We need the part that closes a flow control valve's bore, holds its spring chamber and guides its adjuster. z = 0 is the body's face, outward positive.

- Body: M22x1.5, threaded from z = -2.8 to -14; 19.3x2.2 O-ring in a 23.2 recess above the thread.
- Guide sleeve, 19.95 outside and 15 inside: its end must be held at z = -12.
- Spool flange, 17.5 x 2.5, rests on that end and must stop after 4.5 mm outward.
- Spring 15.6 outside; its 16 mm bush seats at z = 36. An 8 mm rod passes through.
- Adjusting screw: M8x1, with a 9.85 x 14 sealed head on its inner end. Its travel is 6 mm, ending with the head's outer face at z = 62. It must never come out under pressure.
- Dial: 22.65 bore; its floor must stop at z = 72 when shut, its lip then at z = 59, where turns are read.

16 MPa, proof 24; screw thrust 1.31 kN; 3,000 a year.

C45 hexagon bar, 27 across flats, gives spanner flats without milling and 5.25 mm of wall round the 16.5 mm spring chamber. The rest is turned from the two ends; the scales are engraved and the part blackened.

At proof, pressure on the 23.2 mm recess pulls with 10.1 kN. The thread relief, 19.6 outside and 16.5 inside, has 88 mm², so pressure adds 115 MPa there at most.

The nose bears on the sleeve at z = -12. An 18 mm room in it ends at z = -5, which stops the 2.5 mm flange after 4.5 mm. The chamber's floor at z = 36 seats the bush.

The screw's 10 mm seal bore is reamed from inside, with a lead-in for the O-ring. It ends at z = 62, where the smaller M8x1 thread begins, so the head is trapped. The 22.5 mm neck guides the dial and stops it at z = 72. Six engraved scales, with a tick every 1 mm turn, can be read from any side.

The part in FreeCAD (millimetres):

```python
"""Housing."""

import FreeCAD as App
import Part
from FreeCAD import Vector
from math import cos, pi, radians, sin, tan

MAIN_M = 22
LEAD = 1
TURNS = 6
STROKE = LEAD * TURNS
SPOOL_STROKE = 4.5
EDGE = 0.3
HEX_AF = 27
HEX_L = 56
HEX_CHAMFER = 20
HEX_FACE_D, HEX_CLEAR_D = 26.5, 32
HEX_BEVEL = (HEX_CLEAR_D - HEX_FACE_D) / 2 * tan(radians(HEX_CHAMFER))
NECK_D, NECK_TOP = 22.5, 72
SCALES, SCALE_Z, SCALE_TURN, SCALE_DEPTH = 6, 59, -17.5, 0.12
NOSE_L, NOSE_TIP_D, RELIEF_D, RELIEF_W = 12, 20, 19.6, 3
FLANGE_T = 2.5
FLANGE_ROOM_D = 18
FLANGE_ROOM_Z = FLANGE_T + SPOOL_STROKE - NOSE_L
CHAMBER_D, CHAMBER_Z = 16.5, 36
GLAND_D, GLAND_Z, LEAD_IN_D = 10, 62, 11.2
LEAD_IN_L = (LEAD_IN_D - GLAND_D) / 2 / tan(radians(30))
REAM_STOCK, REAM_SHORT = 0.2, 0.6
SCREW_M = 8  # ISO 261 M8x1

Z_AXIS = Vector(0, 0, 1)


def half_section(*corners):
    """Half the section of a round piece, from (diameter, z) corners."""
    points = [Vector(d / 2, 0, z) for d, z in corners]
    return Part.Face(Part.makePolygon(points + points[:1]))


def prism(radius, sides, length):
    """A regular prism up from the XY plane, with a corner on +x."""
    angles = [2 * pi * i / sides for i in range(sides)]
    points = [Vector(radius * cos(a), radius * sin(a), 0) for a in angles]
    return Part.Face(Part.makePolygon(points + points[:1])).extrude(Vector(0, 0, length))


lead, rough = (MAIN_M - NOSE_TIP_D) / 2, GLAND_D - REAM_STOCK
housing = half_section(
    (NOSE_TIP_D, -NOSE_L), (MAIN_M, lead - NOSE_L), (MAIN_M, -RELIEF_W), (RELIEF_D, -RELIEF_W), (RELIEF_D, 0),
    (HEX_FACE_D, 0), (HEX_CLEAR_D, HEX_BEVEL), (HEX_CLEAR_D, HEX_L - HEX_BEVEL), (HEX_FACE_D, HEX_L),
    (NECK_D, HEX_L), (NECK_D, NECK_TOP - EDGE), (NECK_D - 2 * EDGE, NECK_TOP),
    (SCREW_M, NECK_TOP), (SCREW_M, GLAND_Z), (rough, GLAND_Z), (rough, GLAND_Z - REAM_SHORT),
    (GLAND_D, GLAND_Z - REAM_SHORT), (GLAND_D, CHAMBER_Z + LEAD_IN_L), (LEAD_IN_D, CHAMBER_Z),
    (CHAMBER_D, CHAMBER_Z), (CHAMBER_D, FLANGE_ROOM_Z), (FLANGE_ROOM_D, FLANGE_ROOM_Z), (FLANGE_ROOM_D, -NOSE_L),
).revolve(Vector(0, 0, 0), Z_AXIS, 360)
hexagon = prism(HEX_AF / 2 / cos(radians(30)), 6, 2 * NECK_TOP)
housing = housing.common(hexagon.translated(Vector(0, 0, -NECK_TOP))).removeSplitter()

# Scales round the neck: a tick for each turn, and the index line
scale_y = -NECK_D / 2 - SCALE_DEPTH
turns = [SCALE_TURN + n * 360 / SCALES for n in range(SCALES)]
for turn in turns:
    ticks = []
    for k in range(TURNS + 1):
        tick = prism(2 * SCALE_DEPTH, 4, NECK_D)
        tick.Placement = App.Placement(
            Vector(-NECK_D / 2, scale_y, SCALE_Z + k * LEAD), App.Rotation(Vector(0, 1, 0), 90))
        ticks.append(tick.rotated(Vector(0, 0, 0), Z_AXIS, turn))
    housing = housing.cut(ticks)
line = prism(2 * SCALE_DEPTH, 4, STROKE).translated(Vector(0, scale_y, SCALE_Z))
housing = housing.cut([line.rotated(Vector(0, 0, 0), Z_AXIS, turn) for turn in turns])

result = housing.removeSplitter()
Part.show(result)
```
